A box lid is embossed while it sits, open side down, over a block that fills it. Origin at the middle of the block's foot, x along the lid, in mm.

- Lid inside: 246 × 196. It must be free to shift 1.5 each way to line up its print.
- A 20 thick counter-die goes on top; its upper face must be 100 above the table.
- The table has two 8 mm dowels at (±72, 23), standing 12 high. The counter-die is located by dowels at the same places.
- Four M6 screws at (±70, ±44) pass from counter-die to table.
- Suction holes in the counter-die at (±72, 0) and (0, ±47), fed by an M5 hose barb on the +y side at x 0, height 6.
- Press force 245 kN. Any block must fit any table.
- 30 a year, plus one per new job.

The lid sets the plan size: 246 × 196 less 1.5 on every side is 243 × 193. Height is 100 − 20 = 80.

The force spread over that area is 245,000 / 46,900 = 5 N/mm², so 6061-T6 is strong enough. It also mills quickly, which counts because every new job needs its own block, and it weighs about 10 kg.

In the foot one dowel gets a round hole and the other a slot 2 mm longer, so small pitch errors between blocks and tables don't matter. The dowels lie 23 off the middle, so the block goes on one way round only. The screw holes are 9 mm and leave locating to the dowels.

Air is drawn through a cross of grooves in the top, 14 wide and 3 deep, that joins all four suction holes. A 9 mm riser at y = 80 leads down to the hose port. The table closes its lower end.

The part in FreeCAD (millimetres):

```python
"""Former. It fills the box under the counter-die; the vacuum rises in it to a cross of grooves."""

import FreeCAD as App
import Part
from FreeCAD import Vector


def spot(axis, point, height):
    """A point across an axis, at a height along it."""
    return {"x": (height, *point), "y": (point[0], height, point[1]), "z": (*point, height)}[axis]


def corners(a, b, centre=(0, 0)):
    return [(centre[0] + i * a / 2, centre[1] + j * b / 2) for i, j in ((-1, -1), (1, -1), (1, 1), (-1, 1))]


X, Y, Z = Vector(1, 0, 0), Vector(0, 1, 0), Vector(0, 0, 1)
AXES = {"x": X, "y": Y, "z": Z}
CENTRE = [(0, 0)]
CLEAR = {3: 3.4, 4: 4.5, 5: 5.5, 6: 6.6, 8: 9, 10: 11, 12: 13.5, 16: 17.5, 20: 22}
LID, STOCK, PRINT_PLAY = (250, 200, 25), 2, 1.5  # outside; its board; how far the camera may shift it on the former
FORMER = (*[side - 2 * (STOCK + PRINT_PLAY) for side in LID[:2]], 80)
FORMER_HOLES, FORMER_DOWELS, DOWEL = corners(140, 88), [(-72, 23), (72, 23)], (8, 24)  # the dowels lie off the middle, so that former and counter-die go on one way round
DOWEL_FIT = DOWEL[0] + 0.02
DOWEL_DEPTH = 16
PIN_SLOT = 2
SUCKERS, VACUUM_RISER, VACUUM_Z = [(-72, 0), (72, 0), (0, -47), (0, 47)], (0, 80), 6


def bore(shape, diameter, start, end, at=CENTRE, axis="z"):
    for p in at:
        base = Vector(*spot(axis, p, min(start, end)))
        shape = shape.cut(Part.makeCylinder(diameter / 2, abs(end - start), base, AXES[axis]))
    return shape


def slab(width, height, radius, start, end):
    """A box with rounded upright edges."""
    box = Part.makeBox(width, height, end - start, Vector(-width / 2, -height / 2, start))
    upright = [e for e in box.Edges if e.BoundBox.ZLength > (end - start) / 2]
    return box.makeFillet(radius, upright)


def window(shape, width, height, start, end, at=CENTRE):
    """Cuts slots, along the longer side."""
    radius = min(width, height) / 2
    reach = max(width, height) / 2 - radius
    a, b = Vector(-reach, -radius, start), Vector(reach, -radius, start)
    c, d = Vector(reach, radius, start), Vector(-reach, radius, start)
    outline = Part.Wire([
        Part.LineSegment(a, b).toShape(),
        Part.Arc(b, Vector(reach + radius, 0, start), c).toShape(),
        Part.LineSegment(c, d).toShape(),
        Part.Arc(d, Vector(-reach - radius, 0, start), a).toShape(),
    ])
    slot = Part.Face(outline).extrude(Vector(0, 0, end - start))
    if height > width:
        slot = slot.rotated(Vector(0, 0, 0), Z, 90)
    for x, y in at:
        shape = shape.cut(slot.translated(Vector(x, y, 0)))
    return shape


def hole_and_slot(shape, width, start, end, pins):
    """For two pins in a row along X: the hole sets the place, and the slot the angle."""
    shape = bore(shape, width, start, end, pins[:1])
    return window(shape, width + PIN_SLOT, width, start, end, pins[1:2])


(length, width, height), (reach, _), (_, low) = FORMER, SUCKERS[1], SUCKERS[2]
former = slab(length, width, 6, 0, height)
former = window(former, 2 * reach + 14, 14, height - 3, height)
former = window(former, 14, VACUUM_RISER[1] - low + 14, height - 3, height, [(0, (VACUUM_RISER[1] + low) / 2)])
former = bore(former, CLEAR[8], 0, height, [*FORMER_HOLES, VACUUM_RISER])
former = hole_and_slot(former, DOWEL_FIT, 0, DOWEL_DEPTH, FORMER_DOWELS)
former = bore(former, DOWEL[0], height - DOWEL_DEPTH, height, FORMER_DOWELS)
former = bore(former, 5, width / 2, width / 2 - 6, [(VACUUM_RISER[0], VACUUM_Z)], "y")
former = bore(former, 4.2, VACUUM_RISER[1], width / 2, [(VACUUM_RISER[0], VACUUM_Z)], "y")

result = former.removeSplitter()
Part.show(result)
```
